In front of the rider's feet, a small pod has a rounded hump over its front axle, and this is the skin on the cabin side; we need one. Measured from the pod's middle and the ground, it is bonded to two steel ribs, 3 mm thick, 424 mm either side of the centreline. Their edges rise upright at 357 mm, then curve from 250 mm height at radius 256 about a point 613 mm out. The next panel over the top starts at about 721 mm. Fenders stand 428.5 mm to each side, and the floor, its surface at 88 mm, ends at 338.5 mm in the middle and, more than 407 mm from the centreline, at 349.5 mm. Through the top come two 25 mm tubes (640 mm out, 383 to each side), two upright 3 mm plates (from 708 mm, 175 to each side), a 5 mm cable (713 mm, 85 to one side) and, beside the tubes, two 4 mm lamp cables (706 mm, about 375 to each side). Under its foot run the frame's two 40 mm rails, 148 mm to each side, their tops at 72 mm. It takes knocks from shoes and a 30 K swing.

A large shell, wanted once, suits vacuum-formed ABS on a one-sided tool. The wall is 3 mm, and another 3 mm is left to the ribs for a soft bead, since ABS grows more than steel. The ends need room too: over 30 K each grows about 1 mm more than the frame, and at 428 mm to each side the shell would stand only 0.5 mm from the fenders. Both ends are trimmed to 427 mm, which leaves 1.5 mm.

Both long edges lie in one plane, tilted 48.8 degrees. Pulled square to that plane, the upright face and the flat top both have over 40 degrees of draft, so the shell leaves its tool freely and both long edges are trimmed in one flat cut.

The middle panel stands 11 mm proud at the foot and narrows toward the top between two creases. These stiffen only its sides: at the foot they are 770 mm apart, and the flat 3 mm sheet between them has a free lower edge. By bending alone, 100 N from a shoe would push that edge in by some 80 mm, so the shell on its own is too soft for knocks. The frame's designer is therefore asked for a 12 mm plywood board, 750 x 150 mm, and for a wooden block, 40 mm wide, 60 long and 80 high, bonded on each rail with its face 361 mm out. The board is laid on a 3 mm soft bead behind the flat, from 80 to 230 mm above the ground. A second such bead bonds it to both blocks, since a push on one end would otherwise lift it off the far block. In plywood of 6000 MPa, the same 100 N bends the board by 100 x 296³ / (48 x 6000 x 21600) = 0.4 mm midway between the blocks, and by 100 x 227² x 523 / (3 x 6000 x 21600) = 7 mm at its ends, even without help from the ribs. The program draws the shell alone; its flat has room for the board. The shell's lower edge ends below the floor's surface, out of sight.

Tubes, plates and cables pass through five slots that are open at the upper edge, so the shell can be fitted after the frame is welded. The tubes' slots are 40 mm wide, the others 24.

CAD program (FreeCAD, mm):

```python
"""Console, drawn as it lies on its tool. The origin is on the centreline, 351 from the pod's middle and 86 above the ground; x runs across the pod,
y down the slope toward the floor, and z square to the plane of both long edges. The sizes below are measured from the pod's middle and the ground."""

import math
import FreeCAD as App
import Part
from FreeCAD import Vector

TRACK = 870
WHEEL_Y = TRACK / 2
WALL = 3  # printed and formed panels
HUMP_R, HUMP_Z, HUMP_Y = 262, 250, 427  # corner radius, height of its centre, half width, which leaves 1.5 to the fenders for growth
HUMP_IN, HUMP_OUT = 351, 930  # faces toward the floor and toward the end
HUMP_TOP = HUMP_Z + HUMP_R
SWELL, SWELL_RAMP = 11, 20  # the console's middle panel stands proud, and narrows toward the top between two creases
SWELL_EDGE = [(0, 385, SWELL), (18, 365, SWELL), (42, 305, 10), (66, 250, 8), (80, 215, 6), (90, 195, -1)]  # degrees round the hump, half width, height
CONSOLE_LOW, CONSOLE_TILT = 86, 48.8
BODY_Y = 499
DASH_X = 700
CORE = [(640, 478), (640, 545), (705, 672), (335, 1166)]  # foot and corners of the 25 mm tube (x, z)
CORE_Y = 385
BRACE_T = 3
LEAD_UP = (713, 85)  # where the 5 mm cable rises through the top (x, y)
BASE_FACE, BASE_T = -246, 15  # the face is measured from the wheel's middle plane, at WHEEL_Y
BASE_BACK = BASE_FACE - BASE_T
BRACE_Y = WHEEL_Y + BASE_BACK  # inner face of the upright plates
BRACE_MID = BRACE_Y + BRACE_T / 2


def slab(x0, x1, y0, y1, z0, z1):
    return Part.makeBox(x1 - x0, y1 - y0, z1 - z0, Vector(x0, y0, z0))


def line(a, b):
    return Part.LineSegment(a, b).toShape()


def eased(points, run):
    """Edges along a polygon whose corners are eased over the given run."""
    edges, last = [], points[0]
    for before, corner, after in zip(points, points[1:], points[2:]):
        a = corner + (before - corner).normalize() * run
        b = corner + (after - corner).normalize() * run
        curve = Part.BezierCurve()
        curve.setPoles([a, corner, b])
        edges += [line(last, a), curve.toShape()]
        last = b
    return edges + [line(last, points[-1])]


def barrel(x0, x1, z, r, low, y):
    """Two upright sides, two quarter circles about (x0, z) and (x1, z), and a flat top."""
    q = r * math.sqrt(0.5)
    p = [Vector(x0 - r, y, low), Vector(x0 - r, y, z), Vector(x0, y, z + r),
         Vector(x1, y, z + r), Vector(x1 + r, y, z), Vector(x1 + r, y, low)]
    return Part.Wire([
        line(p[0], p[1]), Part.Arc(p[1], Vector(x0 - q, y, z + q), p[2]).toShape(), line(p[2], p[3]),
        Part.Arc(p[3], Vector(x1 + q, y, z + q), p[4]).toShape(), line(p[4], p[5]), line(p[5], p[0])])


def console_hump(less=0, low=0, past=0):
    """The hump with its raised middle panel."""
    sections = []
    for angle, half, high in SWELL_EDGE:
        out = Vector(-math.cos(math.radians(angle)), 0, math.sin(math.radians(angle)))
        origin = Vector(HUMP_IN + HUMP_R, 0, HUMP_Z) + out * HUMP_R
        top, run = half - less / 4, 2 * SWELL_RAMP
        side = [(top + run, high - less - 2 * SWELL), (top, high - less)]
        corners = side + [(-y, z) for y, z in reversed(side)]
        points = [origin + Vector(0, y, 0) + out * z for y, z in corners]
        sections.append(Part.Wire(eased(points, 5) + [line(points[-1], points[0])]))
    panel = Part.makeLoft(sections, True, False, False, 8)
    foot = Part.Face(sections[0]).extrude(Vector(0, 0, low - HUMP_Z))
    outline = barrel(HUMP_IN + HUMP_R, HUMP_OUT - HUMP_R, HUMP_Z, HUMP_R - less, low, -HUMP_Y - past)
    hump = Part.Face(outline).extrude(Vector(0, 2 * (HUMP_Y + past), 0))
    return hump.fuse(panel.fuse(foot))


TILT = math.radians(CONSOLE_TILT)
CONSOLE_PLANE = App.Placement(
    Vector(HUMP_IN, 0, CONSOLE_LOW),
    App.Rotation(Vector(0, 1, 0), Vector(-math.cos(TILT), 0, -math.sin(TILT)), Vector(-math.sin(TILT), 0, math.cos(TILT)), "ZXY"))
SHELL_SLOTS = [(side * y, end, width) for y, end, width in ((CORE_Y - 3, CORE[0][0] - 34, 40), (BRACE_MID, DASH_X - 2, 24)) for side in (1, -1)]
SHELL_SLOTS += [(LEAD_UP[1], DASH_X + 1, 24)]


def shell_slots():
    """Slots with a round end, open toward the shell's upper edge."""
    slots = []
    for x, end, width in SHELL_SLOTS:
        y = CONSOLE_PLANE.inverse().multVec(Vector(end, 0, HUMP_TOP)).y
        r, z = width / 2, -2 * HUMP_R
        a, b = Vector(x - r, y - 150, z), Vector(x - r, y - r, z)
        c, d = Vector(x + r, y - r, z), Vector(x + r, y - 150, z)
        outline = Part.Wire([line(a, b), Part.Arc(b, Vector(x, y, z), c).toShape(), line(c, d), line(d, a)])
        slots.append(Part.Face(outline).extrude(Vector(0, 0, 4 * HUMP_R)))
    return slots


def make_console():
    """The shell alone: the board behind its flat and the blocks on the rails are pieces of their own."""
    shell = console_hump().cut(console_hump(WALL, -10, 5))
    shell = shell.transformed(CONSOLE_PLANE.inverse().toMatrix())
    shell = shell.common(slab(-BODY_Y, BODY_Y, -3 * HUMP_R, HUMP_R, 0, HUMP_R))
    for slot in shell_slots():
        shell = shell.cut(slot)
    return shell.removeSplitter()


result = make_console()
Part.show(result)
```
